The multitool weighs about 270 g and hangs from a trouser pocket by this part, on a hem up to 2 mm thick. Make 100,000 a year.

Datum: the tail pivot, on the handle's flat outer face, with -x toward the head. A 4.96 mm barrel passes through here. It has two flats, 4.4 mm apart, that face along x. Its head, 9 mm across and 1.5 mm high, clamps down whatever lies on the face. The face also has a slot 2.7 mm wide, from x = -4.5 to -7.0, through 1 mm sheet. Tools lie behind the sheet, so don't reach through it.

Stay within 8 mm above the face, 10 mm beyond the pivot at the tail end, and 60 mm toward the head. It is pushed on and pulled off several times a day, wet or dry, and mustn't swing round the pivot.

A hem needs a long, soft spring, so the clip is one strip of 0.8 mm 420 stainless, stamped, formed soft, hardened to 46 HRC and polished.

The foot has a 4.45 mm slot, open to one side, that slides over the barrel's flats and is clamped under its head. A 2.4 mm tab dips into the slot in the face without passing through the sheet. Flats and tab together stop the clip from swinging.

From the foot the strip turns up beyond the pivot and back over the barrel's head, with its top 6 mm above the face. The arm then slopes down and touches the handle 43 mm from the pivot. It should press on the face even when empty, but an arm formed only to touch it would have no force. So the arm is formed, and drawn, to reach 1 mm below the face there when free. The face lifts it by that 1 mm, and it presses back with about 1 N. A 2 mm hem then bends the strip by 3 mm in all. Over about 50 mm of arm, that is some 0.14 % strain, which hardened 420 bears easily.

On the handle, the end flares up to leave 2.5 mm under its tip, which leads in a hem of 2 mm; 1.8 mm would be 0.2 mm too low for it. Free, as drawn, the tip's underside is 1.3 mm above the face's level: the lift of 1 mm where the arm touches, and the tilt that this gives the last 7.5 mm, add 1.2 mm. The bends have a 1.2 mm inside radius, 1.5 times the strip.

The part in CadQuery (millimetres):

```python
"""Pocket clip."""

import math

import cadquery as cq

PIVOT_HOLE = 5
KEY_FLATS = 4.45
CLIP_T, CLIP_R, FOOT_HALF = 0.8, 1.2, 4.4  # the foot hooks sideways over the barrel, under its head
TAB_HALF = 1.2
TAB_END = -6.9
CLIP_PATH = [(-6.4, -0.6), (-5.2, 0.4), (7.3, 0.4), (7.3, 5.6), (-1, 5.6), (-4.6, 4.4), (-38.5, 1.7), (-43, -0.8), (-48, 1.7), (-50.5, 1.7)]  # heights, drawn free: the handle's face lifts the arm by 1 at x = -43
CLIP_SIDE = [(5.6, 3.4), (3.5, 4.7, 3), (-2, 4.7, 3), (-4.6, 3.1, 3), (-9, 3, 6), (-16.4, 5, 4), (-28, 3.1, 30), (-50.5, 3.4, 2.5)]
CLIP_FOOT = [CLIP_SIDE[0], (3.5, FOOT_HALF, 1.5), (KEY_FLATS / 2, FOOT_HALF, 0.5), (KEY_FLATS / 2, -PIVOT_HOLE / 2, 1.5), (-KEY_FLATS / 2, -PIVOT_HOLE / 2, 1.5),
             (-KEY_FLATS / 2, FOOT_HALF, 0.5), (-4, FOOT_HALF, 1), (-4, TAB_HALF, 0.4), (TAB_END, TAB_HALF), (TAB_END, -TAB_HALF), (-4, -TAB_HALF, 0.4),
             (-4, -FOOT_HALF, 1), (3.5, -FOOT_HALF, 1.5), (CLIP_SIDE[0][0], -CLIP_SIDE[0][1])]


def outline(workplane, corners):
    """A closed outline of (x, y, radius) corners; the first corner is sharp."""
    wire = workplane.moveTo(*corners[0][:2])
    for before, corner, after in zip(corners, corners[1:], [*corners[2:], corners[0]]):
        radius = corner[2] if len(corner) > 2 else 0
        if not radius:
            wire = wire.lineTo(*corner[:2])
            continue
        point = cq.Vector(*corner[:2])
        back = (cq.Vector(*before[:2]) - point).normalized()
        ahead = (cq.Vector(*after[:2]) - point).normalized()
        half = back.getAngle(ahead) / 2
        start = point + back * (radius / math.tan(half))
        middle = point + (back + ahead).normalized() * (radius / math.sin(half) - radius)
        end = point + ahead * (radius / math.tan(half))
        wire = wire.lineTo(start.x, start.y).threePointArc((middle.x, middle.y), (end.x, end.y))
    return wire.close()


def mirrored(side):
    """One side of an outline that is symmetric about x, and the way back along the other."""
    return [*side, *[(c[0], -c[1], *c[2:]) for c in reversed(side)]]


def strip(path, thickness, radius):
    """The corners of the section of a sheet that is bent along a path."""
    points = [cq.Vector(*p) for p in path]
    normals = [cq.Vector(a.y - b.y, b.x - a.x).normalized() for a, b in zip(points, points[1:])]
    left, right = [], []
    for p, n, m in zip(points, [normals[0], *normals], [*normals, normals[-1]]):
        shift = (n + m) * (thickness / 2 / (1 + n.dot(m)))
        turn = n.cross(m).z
        if turn > 0:
            radii = radius, radius + thickness
        elif turn < 0:
            radii = radius + thickness, radius
        else:  # an end of the path
            radii = 0, 0
        left.append((p.x + shift.x, p.y + shift.y, radii[0]))
        right.append((p.x - shift.x, p.y - shift.y, radii[1]))
    return [*left, *reversed(right)]


foot = outline(cq.Workplane("XY"), CLIP_FOOT).extrude(1.5 * CLIP_T, both=True)
plan = (
    outline(cq.Workplane("XY", origin=(0, 0, -1.1)), mirrored([(9, CLIP_SIDE[0][1]), *CLIP_SIDE]))
    .extrude(8)
    .cut(
        cq.Workplane("XY", origin=(TAB_END, 0, 0))
        .box(CLIP_SIDE[0][0] - TAB_END, 12, 3 * CLIP_T, centered=(False, True, True))
    )
    .union(foot)
)
clip = (
    outline(cq.Workplane("XZ"), strip(CLIP_PATH, CLIP_T, CLIP_R))
    .extrude(6, both=True)
    .intersect(plan)
)

result = clip
```
